Under a drone's motor hangs a 0.1 kg spray rod that is pegged upright for work and swings 90 degrees sideways for transport. This part is the moving half of its hinge, and 800 are needed a year. With the hinge axis as datum, the fixed half has a flat face 8 mm above it and a cheek beside it, with a 1 mm friction washer between the cheeks. The fixed cheek ends 8 mm below the axis, and its corner there is rounded to 10 mm on the side that the rod swings to. A 5 mm bolt and springs press them together with 330 N. A locking plunger with an M8 x 1 body and a 4 mm pin must enter a hole in the fixed cheek, 15 mm to one side of the axis. The rod's rubber root, 38 x 20 mm, hangs below on two M3 screws 28 mm apart. Crop can push 10 N at the tip, 246 mm below the axis.

A push of 10 N at 246 mm is 2.5 N m, which puts about 165 N on the plunger's pin, 15 mm from the axis. That needs a stiff cheek and a good thread, so I mill the flap from solid 6061-T6 and anodise it.

The cheek is 6 mm thick and gives the M8 x 1 plunger six turns. It carries a 5.1 mm hole for the hinge bolt and an ear for the plunger. Its end lies 8 mm from the axis and meets the fixed half's flat face when the rod is down. One flank, also 8 mm away, meets the same face after 90 degrees. The corner between them is rounded to 10 mm, without which it would strike that face on the way.

The plate is 38 x 16 mm and 6 mm thick, so the M3 threads for the rubber root get two diameters.

The part in FreeCAD (millimetres):

```python
"""Rod flap. Drawn with its plate up; it is fitted plate down, and tapped for the rubber root's screws and the plunger."""

import FreeCAD as App
import Part
from FreeCAD import Vector

ROOT_SCREW_X = 14
LEAF_L = 38
LEAF_CORNER = 3
FLAP_T = 6
KNUCKLE, KNUCKLE_T, KNUCKLE_ROUND, KNUCKLE_HOLE, KNUCKLE_WASHER = 16, 6, 10, 5.1, (10, 5.3, 1)
LOCK_Y = -15
LOCK_EAR_ROUND = 6
PLUNGER_M = 8


def edges_at(shape, *points):
    return [min(shape.Edges, key=lambda e: e.CenterOfMass.distanceToPoint(p)) for p in points]


ROOT_SCREWS = [(ROOT_SCREW_X, 0), (-ROOT_SCREW_X, 0)]
KNUCKLE_FROM = KNUCKLE_WASHER[2] / 2
LOCK_EAR_END = LOCK_Y - KNUCKLE / 2
t = FLAP_T
hole = 3
lock_hole = PLUNGER_M

half, ear = KNUCKLE / 2, (KNUCKLE_FROM, KNUCKLE_FROM + KNUCKLE_T)

plate = Part.makeBox(LEAF_L, KNUCKLE, t, Vector(-LEAF_L / 2, -half, half))
corners = [Vector(x, y, half + t / 2) for x in (-LEAF_L / 2, LEAF_L / 2) for y in (-half, half)]
plate = plate.makeFillet(LEAF_CORNER, edges_at(plate, *corners))
plate = plate.fuse(Part.makeBox(KNUCKLE_T, -LOCK_EAR_END, t, Vector(KNUCKLE_FROM, LOCK_EAR_END, half))).removeSplitter()
plate = plate.makeFillet(5.2, edges_at(plate, *[Vector(x, -half, half + t / 2) for x in ear]))
for x, y in ROOT_SCREWS:
    plate = plate.cut(Part.makeCylinder(hole / 2, t + 2, Vector(x, y, half - 1)))

knuckle = Part.makeBox(KNUCKLE_T, half - LOCK_EAR_END, KNUCKLE, Vector(KNUCKLE_FROM, LOCK_EAR_END, -half))
middle = KNUCKLE_FROM + KNUCKLE_T / 2
knuckle = knuckle.makeFillet(KNUCKLE_ROUND, edges_at(knuckle, Vector(middle, half, -half)))
knuckle = knuckle.makeFillet(LOCK_EAR_ROUND, edges_at(knuckle, Vector(middle, LOCK_EAR_END, -half)))
for y, d in ((0, KNUCKLE_HOLE), (LOCK_Y, lock_hole)):
    knuckle = knuckle.cut(Part.makeCylinder(d / 2, KNUCKLE_T + 2, Vector(KNUCKLE_FROM - 1, y, 0), Vector(1, 0, 0)))

result = plate.fuse(knuckle).removeSplitter()
Part.show(result)
```
